Lower half of a wafer shipping box. Datum: table z = 0, box centre x = y = 0.

- **Frames:** 25 stand on edge at 6.35 mm pitch along y. Outside 296 mm, flats 276 mm (107 mm long), bore 250 mm, thickness 1.2 to 2.6 mm. Bottom flats at z 14.5, 13.5 at the ends. Touch only the border; tops may lean 2.5 mm.
- **Lid:** seats at z 180. Its socket, 284.6 × 221.6 mm, reaches down to z 175 and steps in to y ±99.3 at x ±79, 46.4 mm wide. A tab hangs to z 129 at each step: inner face y ±109.1, window 22 mm wide, z 168 to 173.
- **Box below:** raised roof edges at x ±49 and y ±61, 6 mm above its corner seats; the roof bows up 1 mm.
- **Loads:** 91 N on the frames, 25 N up at each tab, 120 N stacked.
- Cleanroom; 60 °C detergent wash.
- 30,000 a year.

The slots must pass 2.6 mm frames yet hold 1.2 mm ones upright, in a part that leaves its mould. Injection-moulded natural PP stands the wash and needs no coating.

Walls are 2 mm and the loaded floor 3 mm. Each side has 26 ribs, 0.8 mm thick at the top, with 0.5° of draft a flank. A 1.2 mm bead on one flank, rearward on the right and forward on the left, cuts a steel frame's lean to 0.8 mm at its top and still leaves a 2.8 mm gap. This needs the frame square, so two rails 70 mm apart hold its bottom flat in 90° vees.

The rim is chamfered to find the socket. In each recess a 2 mm ledge reaches y 111, 1.85 mm over the tab's sill, with ramps above to spread the tab. Each catch needs a slide in the mould.

Four hollow feet, 9 mm high, straddle the roof below and leave 3 mm for bowing.

The part in CadQuery (millimetres):

```python
"""Base."""

from math import radians, tan
import cadquery as cq

WIDTH = 288
DEPTH = 225
WALL, DRAFT, RIB_DRAFT = 2, 1, 0.5
DECK = 3  # the floor, which bears the frames' weight and the load on them
EDGE_R, ROOT_R = 3, 1
LEAN, RIB_LEAN = tan(radians(DRAFT)), tan(radians(RIB_DRAFT))
BURY = WALL / 2  # ribs start this far inside their wall
RIM = 180
CORNER_R = 13
RIM_X, RIM_Y = WIDTH / 2 - WALL, DEPTH / 2 - WALL
PLAY, LEAD, LEAD_H = 0.3, 1, 1.5  # the rim is chamfered, so that the lid finds its place
SLOTS, PITCH = 25, 6.35
SLOT_Y = [(k - SLOTS // 2) * PITCH for k in range(SLOTS)]
SLOT_SPAN = 278.5
FRAME_SEAT = 14.5
FRAME_T, GROOVE, GROOVE_MOUTH = 1.2, 3.2, 5.5  # steel frames; the slots also take taped plastic ones of 2.6
VEE_FLAT = 0.6  # the rails grip a frame's edge in 90 degree vees
VEE_SINK = (FRAME_T - VEE_FLAT) / 2
RIB_TIP = 0.8
RIB_ROOT = 1.5
RIB_LEAD = 5
FLOOR_Z, FLOOR_X, TROUGH_X, KNEE_R = 9, 73, 132, 8
BAY_Z, RECESS_W, RECESS_Y = 76, 47, 99
FOOT_X, FOOT_Y, FOOT_W = 50, 62, 23
GUIDE_X, GUIDE_TOP, GUIDE_R = 126, 174, 11
BEAD_X, BEAD_H, BEAD_TOP = 133, 1.2, 167
RAIL_X, RAIL_TOP = 35, 22
CAMBER = 1  # the end seats lie lower, as floor and roof give most in the middle
SPOT_D, SPOT_DEEP, WELL_D = 5, 1.5, 10  # the spot is under the floor
LATCH_X = 79
TAB_Y = 109
SILL_Z = 168
CATCH_W, CATCH_Y, CATCH_Z = 19, TAB_Y + 2, SILL_Z + PLAY
RAMP_TOP, RAMP_H, RAMP_ANGLE, RAMP_LAND = 175, 3, 35, 0.6


def mirrored(half):
    """The corners of a symmetric outline, from those of its right half."""
    return [*half, *[(-x, y) for x, y in reversed(half) if x]]


def block(width, y0, y1, z0, z1):
    """A drafted block that reaches toward the front from y0 to y1."""
    return (
        cq.Workplane("XY", origin=(0, -(y0 + y1) / 2, z0))
        .rect(width, y1 - y0)
        .extrude(z1 - z0, taper=DRAFT)
    )


def plate(outline):
    """A plate with this outline in the XZ plane."""
    return cq.Workplane("XZ", origin=(0, PITCH / 2, 0)).polyline(outline).close().extrude(PITCH)


def rib(body, z0, z1, root_t=RIB_ROOT, tip_t=RIB_TIP):
    """A rib cut from a plate, which thins from height z0 to z1."""
    flanks = (
        cq.Workplane("YZ", origin=(-WIDTH, 0, 0))
        .polyline(mirrored([(root_t / 2, z0), (tip_t / 2, z1)]))
        .close()
        .extrude(2 * WIDTH)
    )
    return body.intersect(flanks)


def four(body, x):
    """Copies of a symmetric body at x and -x, front and rear."""
    front = body.translate((-x, 0, 0)).union(body.translate((x, 0, 0)))
    return front.union(front.mirror("XZ"))


def corners(body, inside=False):
    """The outside (or inside) edges that are still sharp, except those at the joint."""
    solid = body.val()

    def sharp(edge):
        middle = edge.positionAt(0.5)
        a, b = (face.normalAt(middle) for face in edge.ancestors(solid, "Face").Faces())
        return a.getAngle(b) > radians(5) and solid.isInside(middle + (a - b) / 10) == inside

    return body.edges().filter(lambda e: abs(e.Center().z - RIM) > 1 and sharp(e))


def base_form(inset):
    """The outside of the base, or with inset = WALL the room in it."""
    knee_z, foot_top = FLOOR_Z + TROUGH_X - FLOOR_X, 2 * FLOOR_Z
    toe_y, extra = RECESS_Y - (RIM - foot_top) * LEAN, DECK - WALL if inset else 0
    trough = [(FLOOR_X + extra, FLOOR_Z + extra), (TROUGH_X, knee_z), (TROUGH_X + RIM * LEAN, knee_z + RIM)]
    foot = (
        block(FOOT_W - 2 * inset, FOOT_Y + inset, toe_y - inset, foot_top, inset)
        .edges("not >Z")
        .fillet(EDGE_R - inset)
    )
    outline = cq.Workplane("XZ", origin=(0, DEPTH, 0)).polyline(mirrored(trough)).close()
    if inset:
        outline = outline.offset2D(-inset, "intersection")
    form = (
        outline.extrude(2 * DEPTH)
        .intersect(block(2 * WIDTH, inset - RECESS_Y, RECESS_Y - inset, RIM, 0))
        .edges("|Y")
        .edges("not >Z")
        .fillet(KNEE_R - inset)
    )
    # Corner bays and label panels
    recess_in, recess_out = LATCH_X - RECESS_W / 2, LATCH_X + RECESS_W / 2
    panel = block(2 * (recess_in - inset), inset - RIM_Y, RIM_Y - inset, RIM, BAY_Z + inset)
    plan = (
        cq.Sketch()
        .rect(RIM_X - recess_out - 2 * inset, 2 * (RIM_Y - inset))
        .vertices(">X")
        .fillet(CORNER_R - inset)
        .reset()
    )
    bay = (
        cq.Workplane("XY", origin=((RIM_X + recess_out) / 2, 0, RIM))
        .placeSketch(plan)
        .extrude(BAY_Z + inset - RIM, taper=DRAFT)
    )
    form = form.union(panel).union(bay).union(bay.rotate((0, 0, 0), (0, 0, 1), 180))
    form = corners(form).fillet(EDGE_R - inset)
    form = corners(form, inside=True).fillet(ROOT_R + inset)
    return form.union(four(foot, FOOT_X + FOOT_W / 2))


def catch():
    """A ledge with two ramps, on the wall of a latch recess."""
    root = RECESS_Y - BURY
    reach = CATCH_Y - root
    flare = reach * LEAN
    gap = (
        cq.Workplane("XZ", origin=(0, -CATCH_Y, CATCH_Z + WALL - flare))
        .rect(CATCH_W - 2 * WALL + 2 * flare, RIM - CATCH_Z, centered=(True, False))
        .extrude(-reach, taper=DRAFT)
    )
    above = (
        cq.Workplane("YZ", origin=(-CATCH_W, 0, 0))
        .polyline([
            (-CATCH_Y, CATCH_Z + RAMP_LAND),
            (-CATCH_Y + RAMP_H * tan(radians(RAMP_ANGLE)), CATCH_Z + RAMP_LAND + RAMP_H),
            (-root, RAMP_TOP),
            (-root, RIM),
            (-CATCH_Y, RIM),
        ])
        .close()
        .extrude(2 * CATCH_W)
    )
    return (
        cq.Workplane("XZ", origin=(0, -root, CATCH_Z - flare))
        .rect(CATCH_W, RIM - CATCH_Z, centered=(True, False))
        .extrude(reach, taper=DRAFT)
        .cut(gap)
        .cut(above)
    )


floor, step = FLOOR_Z + DECK, BAY_Z + BURY
guide_foot = FLOOR_Z + WALL + GUIDE_X - FLOOR_X
guide_h = GUIDE_TOP - guide_foot
taper = guide_foot, GUIDE_TOP, RIB_TIP + 2 * guide_h * RIB_LEAN
in_wall = [(RIM_X - BURY - (RIM - z) * LEAN, z) for z in (step, GUIDE_TOP)]
guide = (
    plate([
        (GUIDE_X, guide_foot),
        (TROUGH_X - BURY, guide_foot + TROUGH_X - BURY - GUIDE_X),
        (TROUGH_X - BURY, step),
        *in_wall,
        (GUIDE_X + guide_h * LEAN, GUIDE_TOP),
    ])
    .edges("|Y")
    .edges(">Z")
    .edges("<X")
    .fillet(GUIDE_R)
)

rail_half = (SLOTS * PITCH + WALL) / 2
rail_top_half = rail_half - (RAIL_TOP - floor) * LEAN
teeth = []
for y in SLOT_Y:
    vee = FRAME_SEAT - VEE_SINK - CAMBER * (y / SLOT_Y[0]) ** 2
    flank = [(VEE_FLAT / 2, vee), (GROOVE / 2, vee + (GROOVE - VEE_FLAT) / 2), (GROOVE_MOUTH / 2, RAIL_TOP)]
    teeth += [(y - x, z) for x, z in reversed(flank)] + [(y + x, z) for x, z in flank]
rail = plate([
    (-rail_half, floor),
    (-rail_top_half, RAIL_TOP),
    *teeth,
    (rail_top_half, RAIL_TOP),
    (rail_half, floor),
])

crest = [(RIB_TIP / 2 + (GUIDE_TOP - z) * RIB_LEAN + BEAD_H, z) for z in (step, BEAD_TOP)]
bead = plate([(0, step), *crest, (0, BEAD_TOP + RIB_LEAD)])

# The rim's chamfer is LEAD wide on top and LEAD_H high on the walls; its first length lies on an edge's first face
outside = base_form(0)
rim = outside.faces(">Z").edges()
top_first = rim.filter(lambda e: e.ancestors(outside.val(), "Face").Faces()[0].Center().z > RIM - 0.1)
base = top_first.chamfer(LEAD, LEAD_H) if top_first.size() else rim.chamfer(LEAD_H, LEAD)
base = base.cut(base_form(WALL))

# Slot bottoms, with a lead-in and less draft than the wall
slot_bottom = (
    cq.Workplane("XZ", origin=(0, SLOTS * PITCH / 2, 0))
    .polyline([
        *in_wall,
        (SLOT_SPAN / 2, GUIDE_TOP - WALL),
        (SLOT_SPAN / 2 - (GUIDE_TOP - step) * RIB_LEAN, step),
    ])
    .close()
    .extrude(SLOTS * PITCH)
)
base = base.union(slot_bottom).union(slot_bottom.mirror("YZ"))

# Side guides. Each has a bead on one flank, rearward on the right and forward on the left. The rails' vees keep a frame square,
# so one bead or the other stops it leaning; a thick frame skews a quarter of a degree between them
beaded = rib(guide, *taper).union(
    rib(bead, *taper).rotate((0, 0, 0), (0, 0, 1), 90).translate((BEAD_X, 0, 0))
)
guides = (
    cq.Workplane("XY")
    .pushPoints([(0, (k - SLOTS / 2) * PITCH) for k in range(SLOTS + 1)])
    .eachpoint(lambda loc: beaded.val().moved(loc))
)
base = base.union(guides).union(guides.rotate((0, 0, 0), (0, 0, 1), 180))

# Toothed floor rails
toothed = rib(rail, floor, RAIL_TOP, WALL, RIB_ROOT).rotate((0, 0, 0), (0, 0, 1), 90)
base = base.union(toothed.translate((-RAIL_X, 0, 0))).union(toothed.translate((RAIL_X, 0, 0)))

base = base.union(four(catch(), LATCH_X))

# The spot where the sprue is trimmed off, under a lens that keeps the floor's thickness
base = base.union(cq.Workplane(obj=cq.Solid.makeCone(WELL_D / 2, 0, SPOT_DEEP, cq.Vector(0, 0, floor))))
base = base.cut(cq.Workplane(obj=cq.Solid.makeCone(SPOT_D / 2, 0, SPOT_DEEP, cq.Vector(0, 0, FLOOR_Z))))

result = base
```
